Two plates per ionizing bar, 10,000 a year, turn with the bar between its end caps and the fixed brackets; they give the tilt its friction and stop it just past 45 degrees each way. With the pivot axis as datum, the cap offers a flat face, two 4.7 mm holes 2.3 mm deep, 13.5 mm above and 4 mm each side, and a top edge 19.6 to 19.7 mm above, while the bracket is a 4 mm web with an arc slot 4.9 mm wide at 10 mm radius, whose end centres lie 52 degrees each side of upright. An M5 screw clamps the stack with about 700 N against 0.35 N m from the bar's weight, a hand may push one stop with 5 N m, and an overhead beam may lie 30 mm above the pivot.

At 10 mm radius, 5 N m is 500 N on the stop if one end takes it all. The stop is a curved lug 4.5 mm wide, with end centres 8 degrees each side. Its root is 28 mm², so it sees 18 MPa in shear. It can turn 52 − 8 = 44 degrees, plus about 1 degree of play. At 3.6 mm high it stays inside the 4 mm web.

Two 4.5 mm dowels pass the twist to the cap, 177 N each or 11 MPa in shear. A nose hooks 4.5 mm over the cap's top edge, 0.3 to 0.4 mm clear of it, so it is a further key only if the dowels give way.

The 20 mm round face carries the clamping. With friction of 0.2 at 6 mm radius it holds 0.2 × 700 × 6 = 0.84 N m, more than the bar's weight needs.

The plate is 16 mm wide and rises 26 mm, so its corner sweeps 27.2 mm and clears the beam. It is moulded in PC-ABS V0, cored behind the lug and opposite the nose to avoid sink marks.

CAD program (build123d, mm):

```python
"""Swivel plate. Keyed to the cap by two dowels, with its nose in reserve; the bracket is clamped against it, and its lug ends the tilt.

The pivot axis stands at x = 0, y = 48, and y is up: TOP_Z and PIVOT_Z are heights along y. The cap's face is at z = 0, and z rises towards the bracket.
"""

from math import radians, tan
from build123d import *

WALL = 2
DRAFT = 0.6
CUT, ASIDE = Mode.SUBTRACT, Mode.PRIVATE
UP = (Align.CENTER, Align.CENTER, Align.MIN)
TOP_Z = 68
CAP_PLATE = 2.3
PIVOT_Z = 48
PIVOT_HOLE = 5.3
STOP_R, STOP_D, STOP_H, STOP_ARC = 10, 4.5, 3.6, 8
DOWELS = [(s * 4, PIVOT_Z + 13.5) for s in (-1, 1)]
SWIVEL_T, SWIVEL_W, SWIVEL_D, NOSE_H, NOSE_L = 4, 16, 20, 6, 4.5


def drafted(sketch, plane, length, mode=Mode.ADD, angle=DRAFT):
    """Extrudes a sketch from a plane, narrowing by the mould's draft."""
    prisms = extrude(sketch.sketch, length, dir=(0, 0, 1), mode=ASIDE).solids()
    add([plane * p.draft(p.faces().filter_by(Plane.XY, reverse=True), Plane.XY, angle) for p in prisms], mode=mode)


def rising(z):
    return Plane.XY.offset(z)


def falling(z):
    return Plane((0, 0, z), (-1, 0, 0), (0, 0, -1))


def pins(places, d, root, tip, mode=Mode.ADD):
    """Drafted round bosses or cored holes, d across at the root."""
    length = abs(tip - root)
    with Locations(*[Location((x, y, root), (0 if tip > root else 180, 0, 0)) for x, y in places]):
        Cone(d / 2, d / 2 - length * tan(radians(DRAFT)), length, align=UP, mode=mode)


def rounds(places, d, low, high, mode=Mode.ADD):
    """Parallel round pegs or seats."""
    with Locations(*[(x, y, low) for x, y in places]):
        Cylinder(d / 2, high - low, align=UP, mode=mode)


def stop_arc(angle):
    return Edge.make_circle(STOP_R, Plane((0, PIVOT_Z)), 90 - angle, 90 + angle)


with BuildPart() as part:
    with BuildSketch(mode=ASIDE) as plate, Locations((0, PIVOT_Z)):
        Circle(SWIVEL_D / 2)
        Rectangle(SWIVEL_W, TOP_Z + NOSE_H - PIVOT_Z, align=(Align.CENTER, Align.MIN))
    drafted(plate, rising(0), SWIVEL_T)
    with BuildSketch(mode=ASIDE) as nose, Locations((0, TOP_Z + NOSE_H / 2)):
        Rectangle(SWIVEL_W, NOSE_H)
    drafted(nose, falling(0), NOSE_L)
    with BuildSketch(Plane.YZ):
        Polygon((TOP_Z + NOSE_H, 0), (TOP_Z + NOSE_H / 2, -NOSE_L), (TOP_Z + NOSE_H, -NOSE_L), align=None)
    extrude(amount=SWIVEL_W, both=True, mode=CUT)
    with BuildSketch(mode=ASIDE) as core, Locations((0, TOP_Z + NOSE_H / 2)):
        RectangleRounded(SWIVEL_W - 2 * WALL, 2, 0.6)
    drafted(core, falling(SWIVEL_T), SWIVEL_T, CUT)
    rounds(DOWELS, STOP_D, -CAP_PLATE, 0)
    with BuildSketch(mode=ASIDE) as lug:
        SlotArc(stop_arc(STOP_ARC), STOP_D)
    drafted(lug, rising(SWIVEL_T), STOP_H)
    pins([(0, PIVOT_Z + STOP_R)], 3.5, 0, SWIVEL_T - WALL, CUT)
    pins([(0, PIVOT_Z)], PIVOT_HOLE, SWIVEL_T, 0, CUT)

result = part.part
```
